A gel darkroom's pull-out UV table needs its body: an open-topped box that keeps a 0.25 litre spill off 230 V parts. From its centre, x is right and y forward; heights are from its underside.

- Slides: 320 mm apart, M4 at y ±100, height 20.
- Lamp pan, between the sides: M4 at y ±72, height 73.
- Window frame, over a 320 x 280 outline: plate's underside at 103, inside bend radius 1, skirt down to 88, M4 at y ±50, height 94.
- Front handle: M4 at x ±48, height 55.
- Rear: snap-in mains inlet, 27.2 x 31.2, at x -100, height 30; drip hood welded on above it at 62; cable clip, M4, at x 0, height 38.
- A 60 mm fan stands on the floor at 100, -100, screws 50 mm square, and draws from below. Air leaves below, ahead of a baffle welded in at y 110.

The metal is earthed. The table weighs 54 N; a hand presses with 20 N or pulls with 150 N. Yearly: 300.

Spills decide the shape. Liquid runs off the window frame and down the outside, so the walls have no air openings and all the air passes through the floor. The one large hole in a wall is the mains inlet, which sits under the hood. Folding alone would leave neighbouring walls 0.28 mm apart, above a 3 x 3 mm notch at each foot, and a spill could seep in there. So all four seams and their notches are welded shut, and dressed flush outside so that frame and slides still fit, before the box is coated.

The box, 320 x 280 mm, is folded from one blank of 1.5 mm DC01, welded at the corners, then powder-coated. Its walls are 102 mm high. That is 1 mm below the frame's plate, so their edges clear the frame's bend, and the skirt overlaps them by 14 mm.

Seven slots of 6 x 40 mm under the fan give 1680 mm². Twenty-four of 6 x 18 mm at the front give 2592 mm², so the outlet doesn't choke the fan. They start 4 mm ahead of the baffle.

Pressed-in M4 nuts take the slides, frame and cable clip, because 1.5 mm of sheet is too thin for a thread. A 150 N pull puts 150 / 4 = about 38 N of forward load on each of the four slide screws. An earth stud is pressed into the floor.

CAD program (build123d, mm):

```python
"""Table housing. Spills run down closed walls: air comes in and goes out through the floor."""

from build123d import *

WIDTH, HEIGHT, FOOT = 400, 635, 10
DEPTH = 380
SHEET, THIN, THICK = 1.5, 1, 2  # every bend has an inside radius of one thickness
FIT, COAT = 0.4, 0.1  # play a side where one folded pan goes over another, and the room that powder takes on a face
TOP, MID, SIDE_X = FOOT + HEIGHT, DEPTH / 2, WIDTH / 2
LENS_Y = MID
CEILING_Z = 466
HATCH, HATCH_Y, HATCH_LAP = (276, 262), 222, 17
CLEAR_M4 = 4.5
CLEAR_M5 = 5.5
SEAM_Z = 448
INLET_CUT = (27.6, 31.6)
PORT_X = 176
PORT_Z = 568
PORT_SCREWS = 109
SERVICE_LABEL_Z = 565
DOOR_W = WIDTH
DOOR_T = 20
FACE_Y, DOOR_GAP = DEPTH + THICK, 4.5
LINER_Y = FACE_Y + DOOR_GAP
HINGE_Z = (70, 238, 406)
HINGE_SCREWS = 25
LEAF_T = 4
HINGE_X, HINGE_Y = SIDE_X + LEAF_T, FACE_Y + DOOR_GAP / 2
HANDLE_SPAN = 96
HANDLE_X = -160
CATCH_Z = 250
SWITCH_X = -170
SWITCH_Z = 478
PIN_HOLE = 4.5
TABLE_W, TABLE_D, TABLE_H, TABLE_Z = 320, 280, 104, 42
PAN_Z, PAN_D, PAN_H, PAN_STANDOFF = TABLE_Z + 58, 224, 30, 4
TUBES = 6
TUBE_PITCH = 36
RIDGE_TAB_X = 80
BALLAST = (110, 30, 22)
FAN_X, FAN_Y, FAN_SCREWS, THERMOSTAT_SCREWS = 100, 90, 50, 24
BAFFLE_Y = LENS_Y + PAN_D / 2 - 2 * THIN
OUTLET_VENT = (6, 18)
TABLE_INLET_X = -100
TABLE_INLET_Z = TABLE_Z + 30
CLIP_X, CLIP_Z, CLIP_SLANT = 0, TABLE_Z + 38, 30
SLIDE_T = 12.7
SLIDE_Z = TABLE_Z + 20
RAIL_X = TABLE_W / 2 + SLIDE_T + SHEET
PLATE_T = 16
HEAD_COUNTERBORE = (9, 5.4)
HEAD_Z = TOP + PLATE_T
PCB_T = 1.6
BOARD_STANDOFF = 16
BOARD_Y = 2
BOARD_Z = 474
BOARD_HOLES = [(8, 5), (50, 5), (8, 54), (8, 124), (50, 124), (50, 80)]
BAR_Z = 340
BAR_STANDOFF = 6
BAR_HOLES = (-100, 0, 100)
UP, DOWN, RIGHT, LEFT, FRONT, REAR = (0, 0, 1), (0, 0, -1), (1, 0, 0), (-1, 0, 0), (0, 1, 0), (0, -1, 0)
ON = (Align.CENTER, Align.CENTER, Align.MIN)
ONWARD = (Align.CENTER, Align.MIN, Align.MIN)
BOTH = (1, -1)
CUT = Mode.SUBTRACT


def at(x, y, z, normal=UP, along=None):
    """A place whose z axis is normal and whose x axis is along."""
    return Plane((x, y, z), x_dir=along or (FRONT if normal[0] else RIGHT), z_dir=normal).location


def behind(seats, grip):
    """The far side of a joint, where its nut sits."""
    return [seat * Pos(0, 0, -grip) * Rot(180, 0, 0) for seat in seats]


COVER = at(0, HATCH_Y, CEILING_Z - SHEET, DOWN)
TABLE = at(0, LENS_Y, TABLE_Z)
GLASS_Z = TABLE_Z + TABLE_H
SLIDES = [at(s * TABLE_W / 2, MID, SLIDE_Z, (s, 0, 0)) for s in BOTH]
TUBE_Y = [LENS_Y + (i - (TUBES - 1) / 2) * TUBE_PITCH for i in range(TUBES)]
RIDGES = [at(0, y + TUBE_PITCH / 2, PAN_Z + THIN) for y in TUBE_Y[:-1]]
BALLASTS = [at(0, y + TUBE_PITCH / 2, PAN_Z, DOWN, LEFT) for y in TUBE_Y[::2]]
TABLE_REAR = LENS_Y - TABLE_D / 2
FAN, THERMOSTAT = at(FAN_X, FAN_Y, TABLE_Z + SHEET), at(0, LENS_Y + TUBE_PITCH, PAN_Z, DOWN)
TABLE_INLET = at(TABLE_INLET_X, TABLE_REAR, TABLE_INLET_Z, REAR)
CORD_CLIP = at(CLIP_X, TABLE_REAR, CLIP_Z, REAR) * Rot(0, 0, CLIP_SLANT)
HANDLES = [at(HANDLE_X, LINER_Y + DOOR_T, CATCH_Z, FRONT, UP), at(0, LENS_Y + TABLE_D / 2, TABLE_Z + 55, FRONT)]
CONTROL = at(SIDE_X - BOARD_STANDOFF, BOARD_Y, BOARD_Z, LEFT)
BARS = [at(s * (SIDE_X - BAR_STANDOFF), LENS_Y, BAR_Z, (-s, 0, 0), (0, 0, s)) for s in BOTH]
ROOF_SEATS = [at(x, -SHEET, TOP - 9.5, REAR) for x in (-165, 0)]
CEILING_SEATS = [at(s * 121, -SHEET, SEAM_Z + 6.5, REAR) for s in BOTH]
INLET_SEATS = [at(-135, -SHEET, 560, REAR)]
PORT_SEATS = [at(PORT_X, -SHEET, PORT_Z + s * PORT_SCREWS / 2, REAR) for s in BOTH]
FOOT_SEATS = [at(s * (SIDE_X - 13), y, FOOT - 4, DOWN) for s in BOTH for y in (25, DEPTH - 20)]
RAIL_STUDS = [at(s * (RAIL_X - 24), y, FOOT) for s in BOTH for y in (30, DEPTH - 30)]
COVER_SEATS = [COVER * seat * Pos(0, 0, THIN) for seat in GridLocations(HATCH[0] + HATCH_LAP, HATCH[1] / 2 - 6, 2, 3)]
OUTER_SEATS = [slide * Pos(x, 0, SLIDE_T - 1.5) * Rot(180, 0, 0) for slide in SLIDES for x in (-155, 155)]
INNER_SEATS = [slide * Pos(x, 0, 1.5) for slide in SLIDES for x in (-100, 100)]
PAN_SEATS = [at(s * TABLE_W / 2, LENS_Y + k * 2 * TUBE_PITCH, PAN_Z + PAN_H / 2, (s, 0, 0)) for s in BOTH for k in BOTH]
FRAME_SEATS = [at(s * (TABLE_W / 2 + FIT + THIN), LENS_Y + k * 50, GLASS_Z - 10, (s, 0, 0)) for s in BOTH for k in BOTH]
RIDGE_SEATS = [ridge * Pos(s * RIDGE_TAB_X, s * TUBE_PITCH / 2, THIN) for ridge in RIDGES for s in BOTH]
BALLAST_SEATS = [ballast * Pos(s * (BALLAST[0] / 2 + 5), 0, 2) for ballast in BALLASTS for s in BOTH]
THERMOSTAT_SEATS, CLIP_SEATS = [THERMOSTAT * Pos(s * THERMOSTAT_SCREWS / 2, 0, THIN) for s in BOTH], [CORD_CLIP * Pos(0, 0, SHEET)]
FAN_SEATS = behind([FAN * corner for corner in GridLocations(FAN_SCREWS, FAN_SCREWS, 2, 2)], SHEET)
PULL_SEATS, GRIP_SEATS = (behind([handle * Pos(s * HANDLE_SPAN / 2, 0) for s in BOTH], t + THICK) for handle, t in zip(HANDLES, (THIN, SHEET)))
JAMB_SEATS, LEAF_SEATS = ([at(HINGE_X, HINGE_Y + way * HINGE_SCREWS / 2, z + s * HINGE_SCREWS / 2, RIGHT) for z in HINGE_Z for s in BOTH]
                          for way in (-1, 1))
LINER_SEATS = [at(-DOOR_W / 2, LINER_Y + DOOR_T / 2, z, LEFT) for z in HINGE_Z]
HEAD_SEATS = [at(x, y, HEAD_Z - HEAD_COUNTERBORE[1]) for x, y in ((-108, 102), (-108, 220), (48, 170), (48, 220))]
BOARD_SEATS = [CONTROL * Pos(u, -v, PCB_T) for u, v in BOARD_HOLES]
BAR_SEATS = [bar * Pos(0, y, PCB_T) for bar in BARS for y in BAR_HOLES]
JAMB_STUDS = [at(s * (SIDE_X - 12), FACE_Y, z, REAR) for s in BOTH for z in (100, 250, 400, 590)]
ARCH_STUDS, LINTEL_STUDS, SILL_STUDS = ([at(s * x, FACE_Y, z, REAR) for s in BOTH] for x, z in ((70, TOP - 9.5), (90, CEILING_Z - 14), (90, FOOT + 14)))
FRONT_STUDS = JAMB_STUDS + ARCH_STUDS + LINTEL_STUDS + SILL_STUDS
BONDS = {**{f"to {name}": (at(x, y, CEILING_Z - SHEET), SHEET)
            for name, x, y in (("inlet", -105, 30), ("table", 50, 30), ("panel", -40, 30), ("front", 170, 310))},
         "to door": (at(SIDE_X, 335, 390, LEFT), SHEET), "door": (at(150, LINER_Y + SHEET, 280, REAR, UP), SHEET),
         "panel": (at(0, -SHEET, SERVICE_LABEL_Z, FRONT, LEFT), SHEET), "front": (at(50, FACE_Y, 490, REAR), THICK),
         "table": (at(TABLE_INLET_X - 25, LENS_Y - 2 * TUBE_PITCH + 22, TABLE_Z), SHEET), "pan": (at(-110, LENS_Y - TUBE_PITCH, PAN_Z + THIN, DOWN), THIN)}
EARTH_STUDS = {name: stud for name, (stud, t) in BONDS.items()}
CEILING_BONDS = list(BONDS)[:4]
CLINCH_HOLE = {"Clinch nut M4": 5.4, "Clinch nut M3": 4.2, "Stud": 4, "Earth stud": 4, "Board standoff": 4.2, "Bar standoff": 4.2,
               "Pan standoff": 7.1, "Door pin": PIN_HOLE}
BAR_FEET = [seat * Pos(0, 0, -PCB_T - BAR_STANDOFF) for seat in BAR_SEATS]
PRESSED = {
    "Right side-1": {"Earth stud": [EARTH_STUDS["to door"]], "Bar standoff": BAR_FEET[:3],
                     "Board standoff": [seat * Pos(0, 0, -PCB_T - BOARD_STANDOFF) for seat in BOARD_SEATS]},
    "Left side-1": {"Bar standoff": BAR_FEET[3:]},
    "Floor-1": {"Clinch nut M4": behind(FOOT_SEATS, 4 + SHEET), "Stud": RAIL_STUDS},
    "Roof-1": {"Clinch nut M4": behind(ROOF_SEATS, 2 * SHEET) + behind(HEAD_SEATS, PLATE_T - HEAD_COUNTERBORE[1] + SHEET)},
    "Service panel-1": {"Earth stud": [EARTH_STUDS["panel"]]},
    "Ceiling-1": {"Clinch nut M4": behind(CEILING_SEATS, 2 * SHEET) + behind(COVER_SEATS, THIN + SHEET),
                  "Earth stud": [EARTH_STUDS[name] for name in CEILING_BONDS]},
    "Inlet plate-1": {"Clinch nut M4": behind(INLET_SEATS, 2 * SHEET)},
    "Connector plate-1": {"Clinch nut M3": behind(PORT_SEATS, 2 * SHEET)},
    "Front panel-1": {"Stud": FRONT_STUDS, "Earth stud": [EARTH_STUDS["front"]]},
    "Door liner-1": {"Clinch nut M4": behind(LEAF_SEATS, LEAF_T + THIN + FIT + SHEET) + behind(LINER_SEATS, THIN + FIT + SHEET),
                     "Earth stud": [EARTH_STUDS["door"]], "Door pin": [at(SWITCH_X, LINER_Y + SHEET, SWITCH_Z, REAR)]},
    "Slide bracket-1": {"Clinch nut M4": behind(OUTER_SEATS[:2], 1.5 + SHEET)},
    "Slide bracket-2": {"Clinch nut M4": behind(OUTER_SEATS[2:], 1.5 + SHEET)},
    "Table housing-1": {"Clinch nut M4": behind(INNER_SEATS, 1.5 + SHEET) + behind(FRAME_SEATS, THIN + FIT + SHEET) + behind(CLIP_SEATS, 2 * SHEET),
                        "Earth stud": [EARTH_STUDS["table"]]},
    "Lamp pan-1": {"Pan standoff": [seat * Pos(0, 0, -SHEET - COAT - PAN_STANDOFF) for seat in PAN_SEATS], "Earth stud": [EARTH_STUDS["pan"]],
                   "Clinch nut M3": behind(RIDGE_SEATS + THERMOSTAT_SEATS, 2 * THIN) + behind(BALLAST_SEATS, 2 + THIN)}}


def holes(home, places, d, reach=6):
    """Round holes through the piece that stands at home."""
    with Locations(*[home.inverse() * place for place in places]):
        Cylinder(d / 2, 2 * reach, mode=CUT)


def cutouts(home, places, w, h):
    with Locations(*[home.inverse() * place for place in places]):
        Box(w, h, 8, mode=CUT)


def clinch_holes(home, sheet):
    for fastener, places in PRESSED[sheet].items():
        holes(home, places, CLINCH_HOLE[fastener], 2)


def bend(length, t, angle=90):
    """The curved metal of a bend that starts on the x axis and runs toward +y."""
    with BuildPart() as curve:
        with BuildSketch(Plane.XZ):
            Rectangle(length, t, align=(Align.CENTER, Align.MIN))
        revolve(axis=Axis((0, 0, 2 * t), RIGHT), revolution_arc=angle)
    return curve.part


def past_bend(t, angle=90):
    return Pos(0, 0, 2 * t) * Rot(angle, 0, 0) * Pos(0, 0, -2 * t)


def tray(w, d, t, **flanges):
    """A sheet of w x d outside, with flanges (height, length) folded up at its edges N, S, E and W."""
    lost = {side: 2 * t * (side in flanges) for side in "NSEW"}
    flat_w, flat_d = w - lost["E"] - lost["W"], d - lost["N"] - lost["S"]
    with BuildPart() as sheet:
        with Locations(((lost["W"] - lost["E"]) / 2, (lost["S"] - lost["N"]) / 2)):
            Box(flat_w, flat_d, t, align=ON)
        for side, (height, length) in flanges.items():
            reach, span = (d, flat_w) if side in "NS" else (w, flat_d)
            edge = Rot(0, 0, 90 * "NWSE".index(side)) * Pos(0, reach / 2 - 2 * t)
            add(edge * bend(min(length, span), t))
            with Locations(edge * past_bend(t)):
                Box(length, height - 2 * t, t, align=ONWARD)
    return sheet.part


def pan(w, d, t, height):
    """A tray with four flanges, which stand 0.28 mm apart at the corners until they are welded."""
    long, short = (height, w - 2 * t - 0.4), (height, d - 2 * t - 0.4)
    return tray(w, d, t, N=long, S=long, E=short, W=short)


def corner_welds(w, d, t, height):
    """The weld metal that closes a pan's four seams and the notches at their feet, dressed flush outside."""
    with BuildPart() as welds:
        Box(w, d, height, align=ON)
        fillet(welds.faces().sort_by(Axis.Z)[0].edges(), 2 * t)  # as the bends
        Box(w - 4 * t, 2 * d, 3 * height, mode=CUT)
        Box(2 * w, d - 4 * t, 3 * height, mode=CUT)
        with Locations((0, 0, 2 * t)):
            Box(w - 2 * t, d - 2 * t, height, align=ON, mode=CUT)
    return welds.part


with BuildPart() as housing:
    add(pan(TABLE_W, TABLE_D, SHEET, TABLE_H - 2 * THIN))
    add(corner_welds(TABLE_W, TABLE_D, SHEET, TABLE_H - 2 * THIN))  # against spills; welded before coating
    holes(TABLE, PAN_SEATS + GRIP_SEATS, CLEAR_M4)
    holes(TABLE, FAN_SEATS, CLEAR_M5)
    cutouts(TABLE, [FAN * slot for slot in GridLocations(8, 0, 7, 1)], OUTLET_VENT[0], 40)
    cutouts(TABLE, [at(0, BAFFLE_Y + 4 + OUTLET_VENT[1] / 2, TABLE_Z) * slot for slot in GridLocations(12, 0, 24, 1)], *OUTLET_VENT)
    cutouts(TABLE, [TABLE_INLET], *INLET_CUT)
    clinch_holes(TABLE, "Table housing-1")

result = housing.part
```
